Dust drawer for the rear of a round floor robot, 50,000 a year. It carries 0.2 kg of dirt, is pulled out backward by hand, gets dropped, and should show how full it is. Origin: robot's centre, on the floor, y forward.

- The bay's front wall is at y −77.3 up to height 47.3, its sides at x ±99.3. Above 47.3 the front is open at x ±69 to 93, as far as y −72. The chassis floor beside it has its underside at 23.5; supports below end at 20.8.
- Air enters through an 80 by 13 throat at height 28.5; a 2 mm foam gasket seals there on the 89 by 22 rim of a silicone bellows, whose face is at y −78.05.
- A silicone flap hangs inside on three 2.2 mm studs, at x 0 and ±34, height 41.6.
- The lid's foam seal has its underside at 55.5. Its 2 mm hinge pins are at y −75.4, height 56.5; its own knuckles start at x ±80.3.
- A latch slides upright in the middle of the rear, behind y −149, on a 7 mm coil spring at y −159.5.
- A roller, 12 by 11, turns at y −140, height 11.5, on a 2 by 18 pin.
- A switch in the robot feels the drawer's front wall at x 28, height 52.7. With the drawer home, its lever has 1.3 mm left before it bottoms.

Underside not below 10; radius 170 at most.

The owner should see the dirt, and the drawer will be dropped, so it is smoked polycarbonate, injection moulded. The walls lean 0.6° from a waist at height 21: 2.6 mm thick there and 1.9 at the rim. The rim is at 56, so it presses 0.5 mm into the lid's seal.

At the waist a rail on each side, 2.2 mm thick, reaches 2.1 mm under the chassis floor. It runs between floor and supports with 0.2 to 0.3 mm to spare, so the drawer is held level as it starts to move. Two small pads on the front wall stop it as it goes home.

The inlet has a recess round it for the gasket and three holes above for the flap's studs. A slide in the mould forms this whole front but for the hinge's pin holes, which run sideways and need a core of their own on each side. A notch in the rear wall makes room for the latch, with a peg that centres its spring. Hinge knuckles stand at x ±70 to 80. Flutes in the flanks give the fingers a grip.

CAD program (CadQuery, mm):

```python
"""Bin body."""

import math
import cadquery as cq

BODY_R = 170
SKIRT_Z = 21
BELLY_Z = 10
BELLY_R = 141
BELLY_EDGE_R = 167.6
DRAFT = 1
TALL_DRAFT = 0.6
ROOT_R, THIN_ROOT_R = 1, 0.75  # inside corners, half the wall
FLOOR_Z = 23.5
BAY_X, BAY_Y = 99.3, -77.3  # side and front of the bin's bay
PLATFORM_Z = 45
PIN_D = 2
THROAT = (80, 13)
THROAT_Z = 28.5
BELLOWS_RIM = 4.6
INLET_SEAT_Y = -79.45
BIN_Y = -78.3
BIN_X = 94.6
BIN_REAR_X = 98.7
BIN_R = 165.4
BIN_SEAM = 56
BIN_FACE_X = 109.3
BIN_LEDGE_Z, NOTCH = 19.3, (21, -149)
LATCH_COVER = ((33, -144), (39, -166))
FLUTES_Y = range(-84, -114, -5)
STUD_X = (-34, 0, 34)
STUD_Z = 41.6
STUD_D = 2.2
LID_PIVOT = (-75.4, 56.5)
LID_LUG_X = (70, 80)
LATCH_SPRING_Y = -159.5
TAIL_AT, TAIL_R, TAIL_W = (-140, 11.5), 6, 11
BELLY_SLOPE = (SKIRT_Z - BELLY_Z) / (BELLY_EDGE_R - BELLY_R)
BIN_WALL = 2.6  # at the bin's waist


def belly_z(r):
    """Height of the chamfered underside at a radius."""
    return BELLY_Z + max(r - BELLY_R, 0) * BELLY_SLOPE


def polar(r, angle, about=(0, 0)):
    return (about[0] + r * math.cos(math.radians(angle)), about[1] + r * math.sin(math.radians(angle)))


def bearing_of(a, b):
    return math.degrees(math.atan2(b[1] - a[1], b[0] - a[0]))


def outline(plane, arcs):
    """A closed outline of arcs (centre, radius, from angle, to angle), joined by lines."""
    centre, r, start, _ = arcs[0]
    here = polar(r, start, centre)
    path = plane.moveTo(*here)
    for centre, r, start, end in arcs:
        begin = polar(r, start, centre)
        if math.dist(here, begin) > 1e-6:
            path = path.lineTo(*begin)
        here = polar(r, end, centre)
        path = path.threePointArc(polar(r, (start + end) / 2, centre), here)
    return path.close()


def slab(x0, x1, y0, y1, r, z0, z1, taper=0):
    """A rectangle with rounded corners at z0, extruded to z1."""
    return (
        cq.Workplane("XY", origin=((x0 + x1) / 2, (y0 + y1) / 2, z0))
        .placeSketch(cq.Sketch().rect(abs(x1 - x0), abs(y1 - y0)).vertices().fillet(r))
        .extrude(z1 - z0, taper=taper)
    )


def post(r, at, z0, z1, taper=DRAFT):
    return cq.Workplane("XY", origin=(*at, z0)).circle(r).extrude(z1 - z0, taper=taper)


def window(size, at, r, y0, y1):
    """A rounded panel centred at (x, z), from y0 back to y1."""
    return cq.Workplane("XZ", origin=(at[0], y0, at[1])).rect(*size).extrude(y0 - y1).edges("|Y").fillet(r)


def belly(lift, edge_r=BELLY_EDGE_R + 5, top=40):
    """All above the underside, raised by lift."""
    return (
        cq.Workplane("XZ")
        .polyline([
            (0, BELLY_Z + lift),
            (BELLY_R - lift * 0.2, BELLY_Z + lift),
            (edge_r, belly_z(edge_r) + lift * 1.083),
            (edge_r, top),
            (0, top),
        ])
        .close()
        .revolve(360, (0, 0, 0), (0, 1, 0))
    )


def bin_block(z):
    """The bin's outer shape from its waist to z, without the notch for the latch."""
    side = [(BIN_X, BIN_Y), (BIN_REAR_X, -130), (BIN_REAR_X, -190)]
    return (
        cq.Workplane("XY", origin=(0, 0, SKIRT_Z))
        .polyline(side + [(-x, y) for x, y in reversed(side)])
        .close()
        .extrude(z - SKIRT_Z, taper=TALL_DRAFT)
        .intersect(post(BIN_R, (0, 0), SKIRT_Z, z, TALL_DRAFT))
    )


def bin_flank(y):
    return BIN_X + (BIN_REAR_X - BIN_X) * (y - BIN_Y) / (-130 - BIN_Y)


def bin_inside(z):
    """The outline of the room of body and lid at a height, with its corners rounded."""
    less = BIN_WALL - 0.37
    inset = (BIN_SEAM - z) * math.tan(math.radians(TALL_DRAFT))
    corner = 1.5 * ROOT_R
    flank = math.degrees(math.atan((BIN_REAR_X - BIN_X) / (BIN_Y + 130)))
    nx, ny = polar(1, flank)
    # Centres of the corners: front, rear, beside the notch, and in the notch
    reach = nx * (BIN_X - less) + ny * (BIN_Y - less) - corner
    rim = BIN_R - less - corner
    front_y = BIN_Y - less - corner
    front = ((reach - ny * front_y) / nx, front_y)
    t = math.sqrt(rim**2 - reach**2)
    rear = (reach * nx + t * ny, reach * ny - t * nx)
    lip_x = NOTCH[0] + less + corner
    lip = (lip_x, -math.sqrt(rim**2 - lip_x**2))
    notch = (NOTCH[0] - 2, NOTCH[1] - 2)
    to_rear, to_lip = bearing_of((0, 0), rear), bearing_of((0, 0), lip)
    half = [
        (front, corner - inset, 90, flank),
        (rear, corner - inset, flank, to_rear),
        ((0, 0), BIN_R - less - inset, to_rear, to_lip),
        (lip, corner - inset, to_lip, -180),
        (notch, 2 + less + inset, 0, 90),
    ]
    other = [((-c[0], c[1]), r, 180 - end, 180 - start) for c, r, start, end in reversed(half)]
    return outline(cq.Workplane("XY", origin=(0, 0, z)), half + other).val()


def bin_room():
    room = cq.Workplane(obj=cq.Solid.makeLoft([bin_inside(BIN_SEAM), bin_inside(BELLY_Z)], True))
    room = room.intersect(belly(2, top=BIN_SEAM + 1))
    crease_r = BELLY_R - 0.4  # where the floor begins to rise
    return (
        room.edges()
        .filter(lambda e: e.Center().z < FLOOR_Z and not (e.geomType() == "CIRCLE" and abs(e.radius() - crease_r) < 0.1))
        .fillet(ROOT_R)
    )


def tail_slot(r, x):
    """An upright slot for the tail roller or its axle, x to each side."""
    return (
        cq.Workplane("YZ", origin=(0, TAIL_AT[0], TAIL_AT[1] / 2))
        .slot2D(TAIL_AT[1] + 2 * r, 2 * r, 90)
        .extrude(x, both=True)
    )


def tail_pocket(grow):
    sides = (
        cq.Workplane("XY", origin=(0, TAIL_AT[0], BELLY_Z - 0.01))
        .rect(TAIL_W + 0.9 + 2 * grow, 30 + 2 * grow)
        .extrude(25 - BELLY_Z + 0.01, taper=DRAFT)
    )
    return tail_slot(TAIL_R + 0.7 + grow, 12).intersect(sides)


def latch_cover(less):
    (near, front), (far, rear) = LATCH_COVER
    return (
        cq.Workplane("XY", origin=(0, 0, BELLY_Z))
        .polyline([(near - less, front - less), (less - near, front - less), (less - far, rear), (far - less, rear)])
        .close()
        .extrude(BIN_LEDGE_Z - BELLY_Z)
        .edges("|Z and >Y")
        .fillet(6 - less)
    )


def make_bin_body():
    body = bin_block(BELLY_Z).intersect(belly(0))
    ledge = (
        cq.Workplane("XY", origin=(0, 0, BIN_LEDGE_Z))
        .circle(BODY_R - 0.4)
        .circle(163.2)
        .extrude(SKIRT_Z - BIN_LEDGE_Z)
        .intersect(cq.Workplane("XY", origin=(0, -150, SKIRT_Z)).box(2 * BIN_FACE_X, 100, 10))
    )
    body = body.union(ledge)
    notch = slab(-NOTCH[0], NOTCH[0], -161, NOTCH[1], 2, SKIRT_Z, BELLY_Z, TALL_DRAFT).intersect(belly(2))
    notch = (
        notch.edges()
        .filter(lambda e: e.geomType() != "LINE" and e.Center().z < SKIRT_Z - 0.1)
        .fillet(THIN_ROOT_R)
    )
    body = body.cut(notch)
    upper = bin_block(BIN_SEAM).cut(slab(-NOTCH[0], NOTCH[0], -200, NOTCH[1], 2, SKIRT_Z, BIN_SEAM, -TALL_DRAFT))
    body = body.union(upper)
    for s in (1, -1):
        body = body.union(slab(s * (BIN_X - 1), s * (BAY_X + 2.1), -122, BIN_Y - 2, 1, SKIRT_Z, FLOOR_Z - 0.3))
    body = (
        body.edges()
        .filter(lambda e: abs(e.Center().z - FLOOR_Z + 0.3) < 0.001 and e.Length() > 40 and abs(e.Center().x) < BAY_X)
        .fillet(ROOT_R)
    )
    body = body.cut(bin_room())

    # Flutes to grip it by, and the line round the latch's housing
    flutes = (
        cq.Workplane("XY", origin=(0, 0, BELLY_Z))
        .pushPoints([(s * (bin_flank(y) + 1.6), y) for y in FLUTES_Y for s in (1, -1)])
        .circle(2.4)
        .extrude(SKIRT_Z - BELLY_Z, taper=DRAFT)
    )
    body = body.cut(flutes)
    line = latch_cover(0).cut(latch_cover(0.7)).cut(belly(0.3))
    body = body.cut(line.intersect(post(162, (0, 0), BELLY_Z, BIN_LEDGE_Z)if False else post(162, (0, 0), BELLY_Z, BIN_LEDGE_Z, 0)))

    # Pocket and axle seats of the tail roller; seat of the latch's spring
    axle_seat = (
        cq.Workplane("XY", origin=(0, TAIL_AT[0], BELLY_Z + 1))
        .rect(21.5, 5.6)
        .extrude(TAIL_AT[1] + 2.8 - BELLY_Z - 1, taper=DRAFT)
    )
    body = body.union(tail_pocket(1.8).intersect(belly(0.5))).union(axle_seat)
    body = body.cut(tail_pocket(0)).cut(tail_slot(PIN_D / 2 - 0.02, 9.1))
    body = body.union(post(3.8, (0, LATCH_SPRING_Y), BELLY_Z, SKIRT_Z).intersect(belly(1)))
    body = body.union(post(2.2, (0, LATCH_SPRING_Y), SKIRT_Z, SKIRT_Z + 9))

    # Inlet, with the recess for its gasket and the holes for its flap; two pads that stop the bin before its switch bottoms
    grow = BELLOWS_RIM + 0.2
    body = body.cut(window(THROAT, (0, THROAT_Z), 2, BIN_Y + 1, BIN_Y - 4))
    body = body.cut(
        window((THROAT[0] + 2 * grow, THROAT[1] + 2 * grow), (0, THROAT_Z), 1 + grow, BIN_Y + 1, INLET_SEAT_Y)
    )
    studs = (
        cq.Workplane("XZ", origin=(0, BIN_Y + 1, 0))
        .pushPoints([(x, STUD_Z) for x in STUD_X])
        .circle(STUD_D / 2)
        .extrude(5)
    )
    body = body.cut(studs)
    for s in (1, -1):
        body = body.union(window((10, 3.5), (s * 60, PLATFORM_Z - 0.5), 1, BAY_Y - 0.2, BIN_Y - 1))

    # Knuckles of the lid's hinge
    lug = cq.Workplane("YZ", origin=(LID_LUG_X[0], 0, 0))
    width = LID_LUG_X[1] - LID_LUG_X[0]
    foot = (BIN_Y - 0.9, BIN_SEAM - 5)
    way = bearing_of(LID_PIVOT, foot)
    tilt = math.degrees(math.acos((2.6 - 0.8) / math.dist(LID_PIVOT, foot)))
    knuckle = outline(
        cq.Workplane("YZ", origin=(LID_LUG_X[0], 0, 0)),
        [(LID_PIVOT, 2.6, way + tilt, way - tilt + 360), (foot, 0.8, way - tilt, way + tilt)],
    ).extrude(width)
    below_seam = (
        cq.Workplane("YZ", origin=(LID_LUG_X[0], 0, 0))
        .polyline([(BIN_Y - 1.5, 0), (0, 0), (0, BIN_SEAM), (BIN_Y - 1.5, BIN_SEAM)])
        .close()
        .extrude(width)
    )
    knuckle = knuckle.intersect(below_seam).union(lug.center(*LID_PIVOT).circle(2.6).extrude(width))
    pin = (
        cq.Workplane("YZ", origin=(LID_LUG_X[0], *LID_PIVOT))
        .circle(PIN_D / 2 + 0.025)
        .extrude(width)
    )
    body = body.union(knuckle).union(knuckle.mirror("YZ"))
    return body.cut(pin).cut(pin.mirror("YZ"))


result = make_bin_body()
```
